This rod links a prosthetic knee to its hydraulic damper. It carries up to 6.7 kN, pushing and pulling, a few thousand times a day.

Measure down the rod from the centre of the knee's pin. The pin is 8 mm and runs in a bought bush, 10 mm outside and 12 mm long, between two lugs 12.4 mm apart. The lugs' inner room allows a radius of 9.5 mm round the pin. The gland, with guide, seal and wiper for a 10 mm rod, has its top at 49.8 mm and comes 33.8 mm nearer at full stroke. The piston, aluminium with a 7 mm bore, lies between 75.8 and 85.8 mm. A tail rod with an M6 thread, 11 mm deep, butts against it from below and is tightened to 10 N m.

Oil inside, sweat and dust outside. 1,500 a year.

An eye screwed onto the rod would add a joint under reversing load, so I make rod and eye in one piece, turned from 42CrMo4 bar. The eye is a ball of 9 mm radius milled to 12 mm wide. That leaves 4 mm round the bush in the middle and 1.3 mm at the flats, where the bore is chamfered, and the flats hold the rod while the tail is tightened.

The M6 end decides the steel. 10 N m gives about 10 / (0.2 × 0.006) = 8.3 kN, more than the 6.7 kN that would part the joint. In the 4.7 mm relief that is 480 MPa. About 5 N m of the torque twists the relief as well, which makes 650 MPa together, so the rod is hardened to 34 HRC, which yields at about 900. The shank itself sees only 86 MPa.

Shank, piston seat and eye are ground after hardening. The shank is 9.97 mm over its chrome, for seal and guide, so it is ground to 9.93 mm and plated 0.02 mm thick. The seat is 6.96 mm for the piston's bore. A 3 mm blend joins shank and eye. It starts 9 mm below the pin, so the gland stays 7 mm clear at full stroke.

In a plain corner the wheel would leave a radius at the shoulder, and the piston's sharp-edged bore, with only 0.02 mm of play a side, would sit on that instead of the shoulder. So the seat ends there in a groove 1 mm wide and 0.3 mm deep, into which the wheel runs out. The groove's 0.2 mm radius ends 0.1 mm below the seat's surface, clear of the bore. At 6.36 mm across, the groove sees about half the relief's stress from tightening. In the M6 relief, reversing load would start cracks at sharp corners, so these have 0.5 mm radii.

The part in FreeCAD (millimetres):

```python
"""Piston rod. One piece with its eye, whose flats hold it while the tail rod is tightened to 10 N m.

z runs up the rod from the damper's lower pivot; the centre of the knee's pin is at z = DAMPER_LENGTH, 185.8 mm.
"""

import math
import FreeCAD as App
import Part
from FreeCAD import Vector

SIDES = (-1, 1)
ROD_PIN = (-24, 7)
PIVOT = (2, -177)
DAMPER_LENGTH = math.dist(ROD_PIN, PIVOT)
LEAD_IN = 0.4
ROD_D = 10
PISTON_FOOT = 100
PISTON_TOP = 110
PISTON_BORE = 7
EYE_R, EYE_WIDTH, EYE_BLEND, BUSH_D = 9, 12, 3, 10
ROD_TIP, ROD_R = 91, (ROD_D - 0.03) / 2
ROD_TOP = DAMPER_LENGTH - math.sqrt((EYE_R + EYE_BLEND) ** 2 - (ROD_R + EYE_BLEND) ** 2)
ROD_OUT = [(2.2, ROD_TIP), (3, ROD_TIP + 0.8), (3, PISTON_FOOT + 1), (PISTON_BORE / 2 - 0.02, PISTON_FOOT + 1.5), (PISTON_BORE / 2 - 0.02, PISTON_TOP), (ROD_R - 0.35, PISTON_TOP),
           (ROD_R, PISTON_TOP + 1.5), (ROD_R, ROD_TOP)]
ROD_RELIEF = (4.7, PISTON_FOOT - 1, 2, 0.5)  # grooves are (root diameter, lower edge, width, root radius)
SEAT_RELIEF = (PISTON_BORE - 0.64, PISTON_TOP - 1, 1, 0.2)  # the grinding wheel runs out here, so that the piston sits on the shoulder


def line(*points):
    """The straight edges through points (radius, z)."""
    return Part.makePolygon([Vector(r, 0, z) for r, z in points]).Edges


def arc(*points):
    """An arc through three points (radius, z)."""
    return Part.Arc(*[Vector(r, 0, z) for r, z in points]).toShape()


def turn(edges):
    """The solid of revolution about z of a closed outline."""
    return Part.Face(Part.Wire(edges)).revolve(Vector(0, 0, 0), Vector(0, 0, 1), 360)


def groove(root, z, width, blend):
    r, top = root / 2, z + width
    k = blend * (1 - math.sqrt(0.5))
    return turn([
        *line((40, z), (r + blend, z)),
        arc((r + blend, z), (r + k, z + k), (r, z + blend)),
        *line((r, z + blend), (r, top - blend)),
        arc((r, top - blend), (r + k, top - k), (r + blend, top)),
        *line((r + blend, top), (40, top), (40, z)),
    ])


def drill(at, way, d, depth, lead):
    """A hole from a point along a direction, with a lead-in chamfer and a flat end."""
    return [Part.makeCylinder(d / 2, depth, at, way),
            Part.makeCone(d / 2 + lead, d / 2, lead, at, way)]


# the blend touches the eye at this angle below the horizontal
angle = math.acos((ROD_R + EYE_BLEND) / (EYE_R + EYE_BLEND))
blend_mid = (ROD_R + EYE_BLEND - EYE_BLEND * math.cos(angle / 2), ROD_TOP + EYE_BLEND * math.sin(angle / 2))
blend_end = (EYE_R * math.cos(angle), DAMPER_LENGTH - EYE_R * math.sin(angle))
eye_top = (0, DAMPER_LENGTH + EYE_R)

rod = turn([
    *line((0, ROD_TIP), *ROD_OUT),
    arc(ROD_OUT[-1], blend_mid, blend_end),
    arc(blend_end, (EYE_R, DAMPER_LENGTH), eye_top),
    *line(eye_top, (0, ROD_TIP)),
])
rod = rod.cut(groove(*ROD_RELIEF))
rod = rod.cut(groove(*SEAT_RELIEF))
rod = rod.common(Part.makeBox(EYE_WIDTH, 40, 500, Vector(-EYE_WIDTH / 2, -20, -250)))
rod = rod.removeSplitter()
for s in SIDES:
    rod = rod.cut(drill(Vector(s * EYE_WIDTH / 2, 0, DAMPER_LENGTH), Vector(-s, 0, 0), BUSH_D, EYE_WIDTH / 2, LEAD_IN))

result = rod
Part.show(result)
```
